Hold a small loudspeaker down in its seat in a toy's chin, also when the toy is dropped. The loudspeaker weighs 5.5 g and has a flat rim of 28 mm outside diameter. Inside a diameter of 23.4 mm its basket and magnet rise up to 3.9 mm above the rim's rear face, and two wires leave there. The gasket on its front is glued into the seat. A wall of 28.3 mm inside diameter surrounds the rim and ends 0.9 mm above that face. Two bosses for 2.2 mm screws stand 19 mm either side of the axis, with their tops 3.9 mm above the same face. Make 60,000 a year for dry indoor use.

Only the outer 2.3 mm of the loudspeaker can be pressed without touching its basket, so the clamp is a ring. It is 24.8 mm inside at the rim, which leaves 0.7 mm round the basket, and its middle stays open for magnet and wires.

The ring is 5.5 mm high. Two ears 1.6 mm thick and 7 mm wide sit at its top, with their undersides 3.9 mm above the rim. Ring and ears therefore land together but for the tolerances, and the screws can't bend the loudspeaker's rim far. Where the ring ends a tenth or two short of the rim, the glued gasket keeps the loudspeaker from rattling, and the ring stops it if a fall tears it loose.

The outside measures 28 mm at the top and tapers by 1 degree toward the rim, so it enters the surrounding wall easily. Injection-moulded ABS does the job: the clamp holds back only 5.5 g in a fall, and the wall of about 1.6 mm fills without sinks. The ears have 2.6 mm holes for the screws.

CAD program (build123d, mm):

```python
"""Speaker clamp. z = 0 lies on the rear face of the loudspeaker's rim, and the ears are at the top."""

import math
from build123d import *

SIDES = (-1, 1)  # the two ears, along x
THIN = 1.6
DRAFT = 1
PIN_DRAFT = 0.6
SMALL = dict(d=2.2, length=6.5, head=4.2, high=1.8, pilot=1.75, clear=2.6, boss=4.6)
SPEAKER_D = 28  # outside diameter
SPEAKER_SCREW_X = 19
SPEAKER_CLAMP_H = 5.5


def tan(degrees):
    return math.tan(math.radians(degrees))


def post(x, y, z0, z1, d, draft=PIN_DRAFT):
    """A round post that has the diameter d at z0 and narrows toward z1."""
    base, high = Plane((x, y, z0), z_dir=(0, 0, z1 - z0)), abs(z1 - z0)
    return Solid.make_cone(d / 2, d / 2 - high * tan(draft), high, base) if draft else Solid.make_cylinder(d / 2, high, base)


r = SPEAKER_D / 2
with BuildPart() as clamp:
    with BuildSketch(Plane.XY.offset(SPEAKER_CLAMP_H - THIN)):
        SlotCenterToCenter(2 * SPEAKER_SCREW_X, 7)
        with Locations(*[(side * SPEAKER_SCREW_X, 0) for side in SIDES]):
            Circle(SMALL["clear"] / 2, mode=Mode.SUBTRACT)
    extrude(amount=THIN)
    add(post(0, 0, SPEAKER_CLAMP_H, 0, 2 * r, DRAFT))
    add(post(0, 0, 0, SPEAKER_CLAMP_H, 2 * (r - THIN), DRAFT), mode=Mode.SUBTRACT)

result = clamp.part
```
